This is the body of a pillow block for a 20 mm shaft; 50,000 are needed a year. Measured from the bearing's centre, the frame surface lies 33.3 mm below, and two M8 screws rise up to 12 mm out of it at 25.4 mm either side. The bearing arrives assembled. Its outer ring is a 47 mm sphere, 14 mm wide, and its inner ring is 28 mm across and 34.1 mm long. It must swivel 3 degrees, held by friction. Grease from an R 1/8 nipple, 12 mm tall and 10 mm across, must reach two 1 mm holes in the outer ring, level with the shaft and 4 mm behind the centre. A hood passes 72 mm above the frame, and the frame has room for 75 mm of length. Loads are 2,500 N down and 1,000 N along the shaft, in dust.

Sand-cast iron, painted, gives a stiff one-piece body at this volume. It parts in the middle plane with at least 1.5 degrees of draft. The seat is ground 0.003 mm under the ring's 47 mm. Seat and ring each vary by 0.011 mm, which could leave a chance pair 0.008 mm loose, so a ring is matched to each seat by gauge, 0.001 to 0.005 mm tight, and friction holds the tilt.

Two slots cast into the front, 17 to 18 mm wide above their rounded floors, let the 14 mm ring in edge first. The seat's mouth is 44.3 mm across and passes the inner ring's 43.5 mm diagonal. The slots stop at the middle plane. The grease groove lies 1.5 mm behind them, so grease can't escape there.

The port sits 43 degrees from the top, which keeps the nipple at 68 mm, under the hood. The M8 threads are blind, with 12 mm of full thread. The base is relieved between its pads so that it stands on its ends. The flanks lean from 32 mm wide at the base to 18 mm at the crown, which saves iron where the load is small.

The model, in CadQuery:

```python
"""Housing, built about the bearing's centre: y up, z along the shaft toward the front."""

import math

import cadquery as cq

AXIS_H, HEIGHT, LENGTH = 33.3, 64, 65
BASE_W, SILL_W, WEB_W = 32, 24, 18
PAD_H, PAD_GAP, RELIEF_H, RELIEF_L = 8.5, 37, 1.2, 35
PANEL_R, PANEL_CORNER, SLOT_W, MOUTH_D = 25.2, 3.5, 18, 46.8
DRAFT, PANEL_DRAFT, BLEND_R, RIM_R = 1.5, 12, 2, 1.5
PORT_ANGLE, PORT_TOP = 43, 31.2
PORT_D = 9.728
PORT_SINK = 10.4
BOLT_D, BOLT_SINK, BOLT_SPACING = 8, 9, 50.8  # M8 to ISO 261, for the mounting screws
BOLT_THREAD, BOLT_DRILL, BOLT_DEPTH = 15, 6.8, 19  # 12 of full thread and the tap's lead
GROOVE_Z, GROOVE_W, GROOVE_D = -3.05, 3.15, 48.4  # to 5 degrees of tilt the ring covers it and one grease hole is fully open
SEAT_GRIP = 0.003  # a swivel fit on a matched outer ring, whose friction holds the tilt until the shaft sets it
CAST_BORE, STOCK = 41, 2  # before machining
SPHERE_D = 47
PORT_DIR = cq.Vector(math.sin(math.radians(PORT_ANGLE)), math.cos(math.radians(PORT_ANGLE)), 0)
PORT = cq.Plane(origin=PORT_DIR * PORT_TOP, xDir=(0, 0, 1), normal=PORT_DIR)


def arch(radius, centre, foot, corner=0):
    """A half round on straight sides."""
    outline = (
        cq.Sketch()
        .segment((-radius, centre), (-radius, foot))
        .segment((-radius, foot), (radius, foot))
        .segment((radius, foot), (radius, centre))
        .arc((radius, centre), (0, centre + radius), (-radius, centre))
        .assemble()
    )
    if corner:
        outline = outline.vertices("<Y").fillet(corner).reset()
    return outline


def make_casting():
    """The housing as it leaves the sand, parted in its middle plane."""
    flank = cq.Plane(
        origin=(0, -AXIS_H, BASE_W / 2), xDir=(1, 0, 0), normal=(0, (BASE_W - WEB_W) / 2, HEIGHT)
    )
    on_flank = cq.selectors.ParallelDirSelector(flank.zDir)
    panel = (
        cq.Workplane("XY", origin=(0, 0, WEB_W / 2))
        .placeSketch(arch(PANEL_R, 0, PAD_H - AXIS_H, PANEL_CORNER))
        .extrude(BASE_W / 2, taper=-PANEL_DRAFT)
        .edges("<Z")
        .fillet(BLEND_R)
    )

    # An arch that narrows from base to crown
    part = (
        cq.Workplane("XY")
        .placeSketch(arch(LENGTH / 2, HEIGHT - AXIS_H - LENGTH / 2, -AXIS_H - STOCK))
        .extrude(BASE_W, taper=DRAFT)
        .cut(cq.Workplane(flank).rect(4 * HEIGHT, 4 * HEIGHT).extrude(BASE_W))
        .faces(on_flank)
        .edges("not <Y")
        .fillet(BLEND_R)
    )

    # Sunken web inside the rim, and the sill between the pads
    notch_h = (BASE_W - SILL_W) / 2 + 1
    notch_top = PAD_GAP / 2
    notch_foot = notch_top - notch_h * math.tan(math.radians(PANEL_DRAFT))
    notch = (
        cq.Sketch()
        .polygon(
            [
                (-notch_foot, SILL_W / 2),
                (notch_foot, SILL_W / 2),
                (notch_top, SILL_W / 2 + notch_h),
                (-notch_top, SILL_W / 2 + notch_h),
                (-notch_foot, SILL_W / 2),
            ]
        )
        .vertices("<Y")
        .fillet(BLEND_R)
        .reset()
    )
    part = (
        part.cut(panel)
        .cut(cq.Workplane("XZ").placeSketch(notch).extrude(HEIGHT))
        .edges(cq.selectors.NearestToPointSelector((0, PAD_H - AXIS_H, SILL_W / 2)))
        .fillet(BLEND_R)
        .faces(on_flank)
        .edges(cq.selectors.NearestToPointSelector((0, PANEL_R, WEB_W / 2)))
        .fillet(RIM_R)
    )

    # Relief under the sill, and the cast bore
    relief = (
        cq.Workplane("XY", origin=(0, RELIEF_H - AXIS_H - PAD_H / 2, 0))
        .placeSketch(cq.Sketch().rect(RELIEF_L, PAD_H).vertices().fillet(BLEND_R).reset())
        .extrude(BASE_W, taper=-DRAFT)
    )
    bore = cq.Workplane("XY").circle(CAST_BORE / 2).extrude(BASE_W, taper=-DRAFT)
    part = part.cut(relief).cut(bore)
    part = part.mirror("XY", union=True)  # the back is like the front

    # Loading slots, from the front to the middle
    slot_x = math.sqrt(PANEL_R**2 - (SLOT_W / 2) ** 2)
    outline = (
        cq.Sketch()
        .segment((-slot_x, -SLOT_W / 2), (slot_x, -SLOT_W / 2))
        .arc((slot_x, -SLOT_W / 2), (PANEL_R, 0), (slot_x, SLOT_W / 2))
        .segment((slot_x, SLOT_W / 2), (-slot_x, SLOT_W / 2))
        .arc((-slot_x, SLOT_W / 2), (-PANEL_R, 0), (-slot_x, -SLOT_W / 2))
        .assemble()
        .vertices()
        .fillet(PANEL_CORNER)
        .reset()
    )
    slots = (
        cq.Workplane(cq.Plane(origin=(0, 0, BASE_W / 2), xDir=(1, 0, 0), normal=(0, 0, -1)))
        .placeSketch(outline)
        .extrude(BASE_W / 2, taper=DRAFT)
        .edges("<Z")
        .fillet(BLEND_R)
    )
    return part.cut(slots)


base = cq.Workplane("XZ", origin=(0, -AXIS_H, 0))
part = make_casting().cut(base.rect(2 * LENGTH, 2 * LENGTH).extrude(2 * STOCK))

# Spherical seat for the ISO 9628 outer ring, with a chamfered mouth on each side
mouth_z = WEB_W / 2 - (MOUTH_D - CAST_BORE) / 2
mouths = (
    cq.Workplane("XZ")
    .polyline(
        [
            (0, -BASE_W / 2),
            (MOUTH_D / 2, -BASE_W / 2),
            (MOUTH_D / 2, -WEB_W / 2),
            (CAST_BORE / 2, -mouth_z),
            (CAST_BORE / 2, mouth_z),
            (MOUTH_D / 2, WEB_W / 2),
            (MOUTH_D / 2, BASE_W / 2),
            (0, BASE_W / 2),
        ]
    )
    .close()
    .revolve(360, (0, 0, 0), (0, 1, 0))
)
part = part.cut(cq.Workplane("XY").sphere((SPHERE_D - SEAT_GRIP) / 2)).cut(mouths)

# Grease groove behind the slots, and the port that is tapped through into it
part = (
    part.cut(cq.Workplane("XY", origin=(0, 0, GROOVE_Z)).cylinder(GROOVE_W, GROOVE_D / 2))
    .copyWorkplane(cq.Workplane(PORT))
    .cskHole(PORT_D, PORT_SINK, 90, PORT_TOP)
)

# Mounting threads
part = (
    part.copyWorkplane(base)
    .rarray(BOLT_SPACING, 1, 2, 1)
    .hole(BOLT_DRILL, BOLT_DEPTH)
    .rarray(BOLT_SPACING, 1, 2, 1)
    .cskHole(BOLT_D, BOLT_SINK, 90, BOLT_THREAD)
)

result = part
```
